This arm swings under a mitre saw's table and carries a rolling saw guide at each end. Distances: forward from the pivot, down from table top.

- Pivot: bush 18 outside, 20 long; thrust washer 38 across, 29.5 down.
- 65 forward: M6 bolt, 6 square neck, must not turn; clamp plate 29.5 down.
- 109.5 forward: latch post, 6.5 wide, 5 long, rises through, guided sideways.
- 160 forward, 57 down: pin 4 x 24 for a lever 14 wide, 13.4 at its eyes.
- 194 forward: spring 11 across, top 33 down.
- End faces 221 forward, 84 back. Cradles: four M4 screws at ±48/26 down and ±34/46 down; 5.1 locating holes at ±47/46.5 down.
- Guides: roll ±45° about table height; groove radii 40.5 to 47, 5 deep. Clamp screw: 1,500 N at radius 25, from 8° left to 82° right of straight down, seen from outside each end.
- Blade passes above, leaning ±45°, its edge at most 15.5 below the roll axis.
- Scale rim: radius 112.

Side load 50 N. 20,000 yearly.

Many interfaces on one piece call for a casting: aluminium A380, die cast, with slides for the two end plates.

The body is a channel 43 mm wide and 23 mm deep, open below, with 3 mm walls. Crossed ribs 2.4 mm thick brace it against twist from the guides.

The end plates are 4 to 5 mm thick, but 7 to 8 mm over most of the half where the clamp screw reaches the top corner; a 2 mm ledge takes its tip. A curved rib, radii 41 to 46.7 mm and 4 mm high, runs in the guide's groove. Vees clear the blade, and 5 mm pegs locate the cradles.

Hub, lands and a 6.75 mm window for the latch post are milled. Two lugs, reamed to 3.97 mm, grip the pin; they hang low enough for it to be driven out. A square pocket holds the bolt's neck, and a pointer stands just outside the scale.

The model, in CadQuery:

```python
"""Swing arm. Its origin is on the pivot, level with the table top; forward is -Y."""

import math
import cadquery as cq

WALL, DRAFT, CORE_DRAFT = 3, 1.5, 2
ARM_W, ARM_TOP, ARM_BOTTOM, ARM_FRONT, ARM_REAR = 43, -30, -53, -221, 84
PLATE_T, PLATE_TOP_T, CRADLE_W = 5, 4, 106
FRONT_VEE, REAR_VEE = [(22, 0), (21.5, -10), (6, -20)], [(29, 0), (8, -20)]
PLATE_SCREWS = [(side * x, y) for side in (-1, 1) for x, y in ((48, -26), (34, -46))]
PLATE_HOLE_R, PLATE_HOLE_DRAFT = 2.25, 3
PEGS = [(-47, -46.5), (47, -46.5)]
PEG_D = 5
PEG_H = 3
POINTER_Y, POINTER_L, POINTER_W, POINTER_H = -118.5, 9, 8, 11
TRACK_R, TRACK_H, TRACK_ARC = (41, 46.7), 4, 170  # the curved rib that keeps a guide in its cradle
LEDGE_H = 2  # thickens the plate where the clamp screw bears
BACKING_T, BACKING_RAMP = 3, 6  # on the plate's inner face, it takes the clamp screw's thrust to the cradle screws
HUB_BAY, LOCK_BAY, POST_BAY, SPRING_BAY = (32, -32), (-32, -98), (-98, -148), (-172, -216)  # each braced by two crossed ribs
BAYS, BRACE_T, BRACE_Z = [(ARM_REAR - PLATE_T, HUB_BAY[0]), HUB_BAY, LOCK_BAY, POST_BAY, SPRING_BAY], 2.4, -49
THRUST_Z = -28
BUSH, HUB_R, LAND_R = (18, 16, 20), 12.5, (14, 19)
THRUST_WASHER = (38, 18.2, 1.5)
LAND_Z, HUB_BOTTOM = THRUST_Z - THRUST_WASHER[2], ARM_TOP - BUSH[2]
LOCK_R = -sum(LOCK_BAY) / 2
LOCK_BOSS_R = 6.5
LOCK_PAD = 18
LOCK_HOLE = 6.6
NECK = 6
PIN_Y = -160
PIN_Z = -57
PIN_L = 24
PIN_SEAT = 3.97
EYE_R = 5
LUG = (4.4, 12)
LUG_X = 9.05
WINDOW_Y, WINDOW_W, WINDOW_L, WINDOW_R = -108, 6.75, 11, 1.5  # milled, to guide the latch post
SPRING_Y = sum(SPRING_BAY) / 2
SPRING_WELL = 13.5


def lean(height, angle=DRAFT):
    return height * math.tan(math.radians(angle))


def rounded(width, length, radius):
    return cq.Sketch().rect(width, length).vertices().fillet(radius)


def arc_band(r0, r1, start, end):
    """A sector of a ring, between two angles counted from -y."""

    def polar(r, angle):
        return r * math.sin(math.radians(angle)), -r * math.cos(math.radians(angle))

    middle = (start + end) / 2
    return (
        cq.Workplane()
        .moveTo(*polar(r0, start))
        .lineTo(*polar(r1, start))
        .threePointArc(polar(r1, middle), polar(r1, end))
        .lineTo(*polar(r0, end))
        .threePointArc(polar(r0, middle), polar(r0, start))
        .close()
    )


def pocket(face, depth, angle):
    """The room of a core over a face: drafted, with a round at its floor."""
    room = cq.Solid.extrudeLinear(face, cq.Vector(0, 0, depth), angle)
    return cq.Workplane(obj=room).faces(">Z").edges().fillet(0.5)


FRONT = cq.Location((0, ARM_FRONT, 0), (1, 0, 0), 90)
REAR = cq.Location((0, 0, 0), (0, 0, 1), 180) * cq.Location((0, -ARM_REAR, 0), (1, 0, 0), 90)


def plate_t(x):
    """An end plate's thickness at its lower edge."""
    return PLATE_T + BACKING_T * (x > 0)


def backing():
    """It leans like the plate's inner face, and runs out at the top edge."""
    knee = PLATE_TOP_T + BACKING_T + (PLATE_T - PLATE_TOP_T) * BACKING_RAMP / -ARM_BOTTOM
    pad = (
        cq.Workplane("YZ")
        .polyline([(ARM_BOTTOM, -PLATE_T - BACKING_T), (-BACKING_RAMP, -knee), (0, -PLATE_TOP_T), (0, 0), (ARM_BOTTOM, 0)])
        .close()
        .extrude(CRADLE_W)
    )
    side = (
        cq.Workplane()
        .polyline([(0, ARM_BOTTOM), (lean(-ARM_BOTTOM, CORE_DRAFT), 0), (0, 0)])
        .close()
        .extrude(-PLATE_T - BACKING_T)
    )
    return pad.cut(side)


def end_plate(vee):
    """A plate at the arm's end, seen from outside: x to the right, y up from table height, z out from the end face.

    The clamp screw's side, +x, has the narrow vee at both ends.
    """
    edge = [(CRADLE_W / 2, ARM_BOTTOM), (CRADLE_W / 2 - lean(-ARM_BOTTOM, 0.8), 0)]
    outline = (
        cq.Workplane(origin=(0, 0, TRACK_H))
        .polyline([*edge, *FRONT_VEE, *[(-x, y) for x, y in reversed(edge + vee)]])
        .close()
        .extrude(-PLATE_T - BACKING_T - TRACK_H)
        .edges("|Z")
        .edges("not <Y")
        .fillet(2)
    )
    track = arc_band(*TRACK_R, -TRACK_ARC / 2, TRACK_ARC / 2).extrude(TRACK_H, taper=2 * CORE_DRAFT)
    ledge_r = TRACK_R[0] + 1
    ledge_x = math.sqrt(ledge_r**2 - ARM_TOP**2)
    ledge = (
        cq.Workplane()
        .moveTo(-ledge_x, ARM_TOP)
        .lineTo(ledge_x, ARM_TOP)
        .threePointArc((ledge_r, 0), (ledge_x, -ARM_TOP))
        .lineTo(-ledge_x, -ARM_TOP)
        .threePointArc((-ledge_r, 0), (-ledge_x, ARM_TOP))
        .close()
        .extrude(LEDGE_H, taper=2 * CORE_DRAFT)
    )
    plate = (
        cq.Workplane("YZ")
        .polyline([(ARM_BOTTOM, -PLATE_T), (0, -PLATE_TOP_T), (0, 0), (ARM_BOTTOM, 0)])
        .close()
        .extrude(CRADLE_W, both=True)
        .union(backing())
        .union(track)
        .union(ledge)
        .intersect(outline)
    )
    for x, y in PEGS:
        plate = plate.union(cq.Solid.makeCone(PEG_D / 2, PEG_D / 2 - 0.1, PEG_H, cq.Vector(x, y, 0)))
    for x, y in PLATE_SCREWS:  # the cored holes for the cradle screws
        t = plate_t(x)
        plate = plate.cut(cq.Solid.makeCone(PLATE_HOLE_R, PLATE_HOLE_R + lean(t, PLATE_HOLE_DRAFT), t, cq.Vector(x, y, -t)))
    return plate


def arm_block():
    top = ARM_W / 2 - lean(ARM_TOP - ARM_BOTTOM)
    return (
        cq.Workplane("XZ", origin=(0, ARM_REAR, 0))
        .polyline([(ARM_W / 2, ARM_BOTTOM), (top, ARM_TOP), (-top, ARM_TOP), (-ARM_W / 2, ARM_BOTTOM)])
        .close()
        .extrude(ARM_REAR - ARM_FRONT)
        .edges("|Y")
        .edges(">Z")
        .fillet(1)
    )


def arm_room():
    """The channel under the arm: pockets between crossed ribs, round hub, lock boss and spring well."""
    ceiling, inside = ARM_TOP - WALL, ARM_W / 2 - WALL
    middle, length = (ARM_FRONT + ARM_REAR) / 2, ARM_REAR - ARM_FRONT - 2 * PLATE_T

    cells = cq.Sketch().push([(0, middle)]).rect(2 * inside - 0.4, length - 0.4)
    for back, front in BAYS:
        cells.push([(0, (back + front) / 2)])
        for side in (-1, 1):
            cells.rect(
                math.hypot(2 * inside, back - front) + WALL,
                BRACE_T,
                side * math.degrees(math.atan2(back - front, 2 * inside)),
                mode="s",
            )
    cells.reset()
    for side in (-1, 1):  # two ribs from cross to cross carry the lugs
        ends = [
            (side * x, y + (edge - y) * x / inside)
            for edge, y, way in ((POST_BAY[1], sum(POST_BAY) / 2, 1), (SPRING_BAY[0], SPRING_Y, -1))
            for x in (LUG_X + way * LUG[0] / 2, LUG_X - way * LUG[0] / 2)
        ][::side]
        cells.polygon([*ends, ends[0]], mode="s")
    for y, r in ((0, HUB_R), (-LOCK_R, LOCK_BOSS_R), (SPRING_Y, SPRING_WELL / 2 + BRACE_T)):
        cells.push([(0, y)]).circle(r + 0.2, mode="s")
    faces = [face.fillet2D(1.8, face.Vertices()) for face in cells.reset().clean().faces().vals()]
    well = cq.Wire.makeCircle(SPRING_WELL / 2, cq.Vector(0, SPRING_Y, 0), cq.Vector(0, 0, 1))
    faces.append(cq.Face.makeFromWires(well))

    room = (
        cq.Workplane(origin=(0, middle, ARM_BOTTOM))
        .placeSketch(rounded(2 * inside, length, 1.5))
        .extrude(BRACE_Z - ARM_BOTTOM, taper=CORE_DRAFT)
    )
    for y, r, bottom in ((0, HUB_R, HUB_BOTTOM), (-LOCK_R, LOCK_BOSS_R, ARM_BOTTOM)):
        height = BRACE_Z - bottom
        room = room.cut(cq.Solid.makeCone(r - lean(height), r, height, cq.Vector(0, y, bottom)))
    for face in faces:
        room = room.union(pocket(face, ceiling - BRACE_Z, CORE_DRAFT).translate((0, 0, BRACE_Z)))
    return room


arm = (
    arm_block()
    .union(cq.Workplane(obj=end_plate(FRONT_VEE).val().moved(FRONT)))
    .union(cq.Workplane(obj=end_plate(REAR_VEE).val().moved(REAR)))
)

# lands for the thrust washer and the lock plate
arm = arm.union(cq.Workplane(origin=(0, 0, ARM_TOP)).circle(LAND_R[1]).circle(LAND_R[0]).extrude(LAND_Z - ARM_TOP))
arm = arm.union(cq.Workplane(origin=(0, -LOCK_R, ARM_TOP)).circle(LOCK_PAD / 2).extrude(LAND_Z - ARM_TOP))

pointer = (
    cq.Workplane(origin=(0, POINTER_Y, ARM_TOP))
    .rect(POINTER_W, POINTER_L)
    .extrude(POINTER_H, taper=CORE_DRAFT)
    .edges("|Y")
    .edges(">Z")
    .chamfer(POINTER_W / 2 - 0.9)
)
arm = arm.union(pointer).cut(arm_room())

for x in (-LUG_X, LUG_X):  # the lever's pin lies below the arm's edge, so that it can be backed and driven out
    lug = (
        cq.Workplane(origin=(x, PIN_Y, BRACE_Z))
        .placeSketch(rounded(*LUG, 1))
        .extrude(PIN_Z - EYE_R - BRACE_Z, taper=DRAFT)
    )
    arm = arm.union(lug)

# the seat of the lock bolt's neck, and the bolt's hole
neck_seat = (
    cq.Workplane(origin=(0, -LOCK_R, ARM_TOP + 1))
    .placeSketch(rounded(NECK + 0.7, NECK + 0.7, 0.5))
    .extrude(-WALL - 1, taper=DRAFT)
)
lock_hole = cq.Solid.makeCone(
    LOCK_HOLE / 2 + 0.3, LOCK_HOLE / 2 - 0.2, ARM_TOP - WALL - ARM_BOTTOM, cq.Vector(0, -LOCK_R, ARM_BOTTOM)
)
arm = arm.cut(neck_seat).cut(lock_hole)

# the bush's bore, with a chamfer at its top
arm = arm.cut(cq.Workplane(origin=(0, 0, HUB_BOTTOM)).circle(BUSH[0] / 2).extrude(LAND_Z - HUB_BOTTOM))
arm = arm.cut(cq.Solid.makeCone(BUSH[0] / 2, BUSH[0] / 2 + 0.5, 0.5, cq.Vector(0, 0, ARM_TOP - 0.5)))

window = (
    cq.Workplane(origin=(0, WINDOW_Y, ARM_TOP))
    .placeSketch(rounded(WINDOW_W, WINDOW_L, WINDOW_R))
    .extrude(-WALL)
)
pin = cq.Workplane("YZ", origin=(-PIN_L / 2, PIN_Y, PIN_Z)).circle(PIN_SEAT / 2).extrude(PIN_L)

result = arm.cut(window).cut(pin)
```
